A small fan sits in a round pocket in a heat sink; this part carries its motor. Datum: fan axis and pocket floor; mm and degrees.

- The pocket is 39 across. Around 100° the floor is free out to radius 21.
- M2 tapped holes in the floor: radius 16, at 45, 180 and 315. Screw heads are 0.6 high.
- Blades turn from 2.2 above the floor.
- The motor's driver board, 15 across, seats 1.2 below the blades. Its bearing tube, 5 across, points down and is bonded in. Round the tube, a recess 8 across and 1.6 deep is free above the seat.
- The lead, three 0.6 cores side by side, leaves under the driver board. It drops through a 7 hole in the floor at radius 16.5, 100, which must be covered. Its plug is 5.0 x 1.1.
- A 40 g shock pulls on 8 g of motor and impeller.
- Surroundings up to 90 °C, flame-retardant.
- 10,000 a year.

Everything here has to fit under blades that start 2.2 mm up. The plate is 1 mm thick, which sets the motor's seat, and the screw heads then reach 1.6 mm. The lead's channel is 0.7 mm high under a 0.9 mm roof, so it also ends at 1.6. Both keep 0.6 mm from the blades. At 1.8 mm wide, the channel grips the three cores.

PBT with 30% glass, V0 grade, stays stiff at 90 °C and moulds in a two-plate tool, since every feature is open along the pull.

A boss 7.6 mm across rises to 2.4 mm above the floor, fits the motor's recess and gives the tube more length to bond. Its 5.1 mm bore is a sliding fit, so the plastic carries no hoop stress. The shock pulls with only 3.1 N.

An opening of 2.6 x 5.4 mm passes the plug before the motor goes in. A 7.4 mm disc covers the floor's hole. A bar and a curved guard tie two of the three ears together.

The model, in CadQuery:

```python
"""Fan base."""

from math import cos, radians, sin
import cadquery as cq

FAN_D = 37
BASE_T, BASE_D, ARM_W, ARM_ANGLES, SCREW_R = 1, 22.4, 4.8, (45, 180, 315), 16
BAR_X, BAR_W, GUARD_R, GUARD_W = 12.6, 3.8, 17.2, 2
AIRWAY_ANGLES, AIRWAY_R, AIRWAY_L, AIRWAY_W = (0, 110, 160), 9, 3, 4
EAR_HOLE = 2.2
TUBE_D = 5
BOSS_D, BOSS_H, LEAD_IN = 7.6, 2.4, 0.3  # seat of the bearing tube
BOND_PLAY = 0.1  # the tube slides into its moulded bore and is bonded there
LEAD_ANGLE = 100
LEAD_R = 16.5
HATCH_D = 7.4
DUCT_R0, DUCT_R1, DUCT_W, DUCT_H, DUCT_WALL = 7.8, 18.5, 1.8, 0.7, 0.9  # it grips the lead and roofs it under the blades
PASS_L, PASS_W = 2.6, 5.4  # opening under the driver board that passes the plug


def polar(radius, angle):
    return radius * cos(radians(angle)), radius * sin(radians(angle))


LEAD_PLACE = polar(LEAD_R, LEAD_ANGLE)
SCREW_PLACES = [polar(SCREW_R, angle) for angle in ARM_ANGLES]


def lead_duct(wall=0):
    """The lead's channel in the underside of the fan base; with a wall, its outside."""
    return (
        cq.Workplane("XY")
        .box(DUCT_R1 - DUCT_R0 + wall, DUCT_W + 2 * wall, DUCT_H + wall, centered=(False, True, False))
        .translate((DUCT_R0, 0, 0))
        .rotate((0, 0, 0), (0, 0, 1), LEAD_ANGLE)
    )


# Bar and guard that tie the two right-hand ears together
sector = (
    cq.Workplane("XY")
    .polyline([(0, 0), polar(FAN_D, ARM_ANGLES[2]), polar(FAN_D, ARM_ANGLES[0])])
    .close()
    .extrude(BASE_T)
)
guard = (
    cq.Workplane("XY")
    .circle(GUARD_R + GUARD_W / 2)
    .circle(GUARD_R - GUARD_W / 2)
    .extrude(BASE_T)
    .intersect(sector)
)
bar = cq.Workplane("XY").center(BAR_X, 0).rect(BAR_W, 2 * BAR_X - BAR_W).extrude(BASE_T)

base = cq.Workplane("XY").circle(BASE_D / 2).extrude(BASE_T).union(bar).union(guard)
for angle in ARM_ANGLES:
    arm = (
        cq.Workplane("XY")
        .center(*polar(SCREW_R / 2, angle))
        .slot2D(SCREW_R + ARM_W, ARM_W, angle)
        .extrude(BASE_T)
    )
    base = base.union(arm)
base = base.union(cq.Workplane("XY").center(*LEAD_PLACE).circle(HATCH_D / 2).extrude(BASE_T))

plug_pass = (
    cq.Workplane("XY")
    .box(PASS_L, PASS_W, BASE_T, centered=(True, True, False))
    .translate((DUCT_R0 - PASS_L / 2, 0, 0))
    .rotate((0, 0, 0), (0, 0, 1), LEAD_ANGLE)
)
base = base.cut(plug_pass)

airway = (
    cq.Workplane("XY")
    .box(AIRWAY_L, AIRWAY_W, BASE_T, centered=(True, True, False))
    .edges("|Z")
    .fillet(0.5)
    .translate((AIRWAY_R, 0, 0))
)
for angle in AIRWAY_ANGLES:
    base = base.cut(airway.rotate((0, 0, 0), (0, 0, 1), angle))

base = base.cut(cq.Workplane("XY").pushPoints(SCREW_PLACES).circle(EAR_HOLE / 2).extrude(BASE_T))

base = base.union(lead_duct(DUCT_WALL)).cut(lead_duct())

result = (
    base.union(cq.Workplane("XY").circle(BOSS_D / 2).extrude(BOSS_H))
    .faces(">Z")
    .workplane(origin=(0, 0, 0))
    .cskHole(TUBE_D + BOND_PLAY, TUBE_D + BOND_PLAY + 2 * LEAD_IN, 90)
)
```
